In an RC servo's gearbox this pinion drives the output wheel and carries the wheel that drives it. 1,500 are needed a year, for a shop that can't hone a 2 mm bore. Heights are in mm from the pinion's lower end.

- It turns on a fixed, hardened pin of 1.99 mm, in grease, at up to about 450 rpm.
- Output wheel: 39 teeth, module 0.4, 25°, shift −0.4, at 10.2 mm centres, height 0 to 4.0.
- Driving wheel: 44 teeth, module 0.3, at height 4.2 to 6.0. It must be fixed to this part; its hole will be cut to suit.
- A brass thrust face lies at 6.1, and another gear's end at 0.
- Stall puts 377 N on the output teeth and about 0.97 N m through the joint with the wheel.

The centres settle the tooth count: 2 × 10.2 / 0.4 − 39 = 12. A shift of +0.4 answers the wheel's −0.4 and thickens the roots. The tip is 5.8 mm and the root 4.12 mm, which leaves 1.05 mm of wall over the bore.

At stall the flanks see about 2,200 MPa, so the steel is 16MnCr5, hobbed and case-hardened.

The teeth run the full 6.0 mm length. Over the top 1.8 mm they are turned down to 5.1 mm, and the wheel is broached to press over them. Twelve teeth then share the joint's torque, at roughly 55 MPa, and the step below them sets the wheel's height. The stub's end is chamfered to start the press.

The bore is reamed to 2.03 mm. With no hone, that play of 0.04 mm or a little more has to be accepted. Its lower mouth is chamfered to drop over the pin.

The part in build123d (millimetres):

```python
"""Third pinion."""

import math
from collections import namedtuple
from build123d import *

LEAD_IN = 0.3
EDGE_BREAK = 0.2
BACKLASH = 0.008
Gear = namedtuple("Gear", "module teeth shift addendum backlash", defaults=[BACKLASH])
THIRD_PINION = Gear(0.4, 12, 0.4, 0.85)
PRESSURE_ANGLE, GEAR_ROOM = 25, 0.2


def tip_d(gear):
    return gear.module * (gear.teeth + 2 * gear.addendum + 2 * gear.shift)


def root_d(gear):
    return gear.module * (gear.teeth - 2.5 + 2 * gear.shift)


Stub = namedtuple("Stub", "d pilot length")
FIRST_STUB = Stub(3.6, 3, 0.9)
THIRD_STUB = Stub(5.1, 4.4, 1.8)
FIRST_Z = 13.2
SECOND_FACE = 1
WHEEL_FACE = 4
SECOND_Z = FIRST_Z + FIRST_STUB.length + GEAR_ROOM
WHEEL_Z = SECOND_Z + SECOND_FACE + GEAR_ROOM
THIRD_WHEEL_Z = WHEEL_Z + WHEEL_FACE + GEAR_ROOM
STACK_TOP = THIRD_WHEEL_Z + THIRD_STUB.length
PIN_RUN_D = 2.03
BASE = (Align.CENTER, Align.CENTER, Align.MIN)
HANG = (Align.CENTER, Align.CENTER, Align.MAX)


def polar(r, degrees, x=0):
    return x + r * math.cos(math.radians(degrees)), r * math.sin(math.radians(degrees))


def flank(gear, radii, backlash):
    """Points of an involute flank, as radius and half the tooth's angle there."""
    angle = math.radians(PRESSURE_ANGLE)
    pitch_r = gear.module * gear.teeth / 2
    base_r = pitch_r * math.cos(angle)
    half = (gear.module * (math.pi / 2 + 2 * gear.shift * math.tan(angle)) - backlash) / 2 / pitch_r + math.tan(angle) - angle
    rolls = [math.acos(min(base_r / r, 1)) for r in radii]
    return [(r, math.degrees(half - math.tan(a) + a)) for r, a in zip(radii, rolls)]


def teeth_plan(gear):
    """A spur gear with one tooth on +X."""
    root, tip, step = root_d(gear) / 2, tip_d(gear) / 2, 360 / gear.teeth
    start = max(root, gear.module * gear.teeth / 2 * math.cos(math.radians(PRESSURE_ANGLE)))
    side = flank(gear, [start, (start + tip) / 2, tip], gear.backlash)
    foot = side[0][1]
    with BuildLine() as tooth:
        for way in (-1, 1):
            ThreePointArc([polar(r, way * a) for r, a in side])
            if start > root:
                Line(polar(root, way * foot), polar(start, way * foot))
        ThreePointArc(polar(tip, -side[-1][1]), polar(tip, 0), polar(tip, side[-1][1]))
        ThreePointArc(polar(root, foot), polar(root, step / 2), polar(root, step - foot))
    with BuildSketch() as plan:
        make_face([edge.rotate(Axis.Z, k * step) for k in range(gear.teeth) for edge in tooth.edges()])
    return plan.sketch


def bore(x, y, d, z0, z1, mode=Mode.SUBTRACT):
    with Locations((x, y, z0)):
        Cylinder(d / 2, z1 - z0, align=BASE, mode=mode)


def lead_in(x, y, d, z, way, size=LEAD_IN):
    """Chamfers the mouth of a hole that opens at z, upward (1) or downward (-1)."""
    with Locations(Location((x, y, z), (90 - 90 * way, 0, 0))):
        Cone(d / 2, d / 2 + size, size, align=HANG, mode=Mode.SUBTRACT)


def turned(profile, mode=Mode.ADD):
    """Revolves a half section, given as radius and height."""
    with BuildSketch(Plane.XZ) as section:
        Polygon(*profile, align=None)
    revolve(section.sketch, Axis.Z, mode=mode)


gear = THIRD_PINION
length = STACK_TOP - WHEEL_Z
stub = THIRD_STUB
mouth = LEAD_IN
stub_on_top = True

end, way = (length, -1) if stub_on_top else (0, 1)
r, clear = stub.d / 2, tip_d(gear)
turned_off = [(r - EDGE_BREAK, 0), (clear, 0), (clear, stub.length), (r, stub.length), (r, EDGE_BREAK)]
with BuildPart() as part:
    extrude(teeth_plan(gear), length)
    turned([(radius, end + way * z) for radius, z in turned_off], Mode.SUBTRACT)
    bore(0, 0, PIN_RUN_D, 0, length)
    lead_in(0, 0, PIN_RUN_D, 0, -1, mouth)

result = part.part
```
